Three motor leads, each 2.4 mm in diameter and lying side by side at 3 mm pitch, pass through a stack of metal plates on a drone. The stack is 10.5 mm thick, and all its plates have the same round-ended slot, 14 × 5.5 mm, with machined edges. Along the slot's outer long side, away from the motor's axis, a fillet under the lowest plate thickens the stack to 11.9 mm. Something must keep the leads off those edges for the life of the motor. The windings begin 6 mm above the stack's top face, and the space below is taken by a speed controller's wiring, with the controller itself 8 mm down. The place is warm, wet at times and always vibrating. It must go in from above by hand and stay there. 1,600 are needed yearly.

Vibration would soon saw the leads' insulation on a metal edge, so the slot needs a soft lining over its full depth. EPDM suits the warmth and rain, and a simple two-part rubber mould is worth having for 1,600 a year.

The sleeve is 10.5 mm long and ends flush with the bottom of the stack, except along the slot's outer long side. There the fillet leaves up to 1.4 mm of bare metal below the sleeve, edge included, only 1 mm behind the lining's face, where a shaking lead could still reach it. Before the mould is made, the sleeve must be lengthened to 12.5 mm; it then stands out 2 mm below the thinner side, well short of the controller. Its outside is 0.2 mm larger than the slot all round, so it holds by its own squeeze and needs no glue. A flange 1 mm thick and 1 mm wider than the slot on every side stops it at the top and covers the upper edge, well below the windings.

The opening is 12 × 3.5 mm. Three leads in a row take 8.4 × 2.4 mm, so they pass freely. The wall is 1.2 mm before fitting. Nothing is undercut, and the piece leaves its mould straight along the slot.

The part in FreeCAD (millimetres):

```python
"""Lead guard."""

import FreeCAD as App
import Part
from FreeCAD import Vector

BLOCK_WALL = 6
LEAD_X = 33
LEAD_SLOT = (14, 5.5)
GUARD_T = 1
PAD_T = 3


def lead_slot(bottom, top, more=0):
    length, width = [v + 2 * more for v in LEAD_SLOT]
    r = width / 2
    y = length / 2 - r
    x1, x2 = LEAD_X - r, LEAD_X + r
    slot = Part.Wire([
        Part.LineSegment(Vector(x2, -y, bottom), Vector(x2, y, bottom)).toShape(),
        Part.Arc(Vector(x2, y, bottom), Vector(LEAD_X, y + r, bottom), Vector(x1, y, bottom)).toShape(),
        Part.LineSegment(Vector(x1, y, bottom), Vector(x1, -y, bottom)).toShape(),
        Part.Arc(Vector(x1, -y, bottom), Vector(LEAD_X, -y - r, bottom), Vector(x2, -y, bottom)).toShape(),
    ])
    return Part.Face(slot).extrude(Vector(0, 0, top - bottom))


BASE_FLANGE = PAD_T + 1.5
GUARD_L = BASE_FLANGE + BLOCK_WALL


def make_lead_guard():
    # Lines the slot through motor base, pad and block for the three phase leads
    guard = lead_slot(0, GUARD_T, GUARD_T)
    guard = guard.fuse(lead_slot(-GUARD_L, 0, 0.2))
    guard = guard.cut(lead_slot(-GUARD_L, GUARD_L, -GUARD_T))
    return guard.removeSplitter()


result = make_lead_guard()
Part.show(result)
```
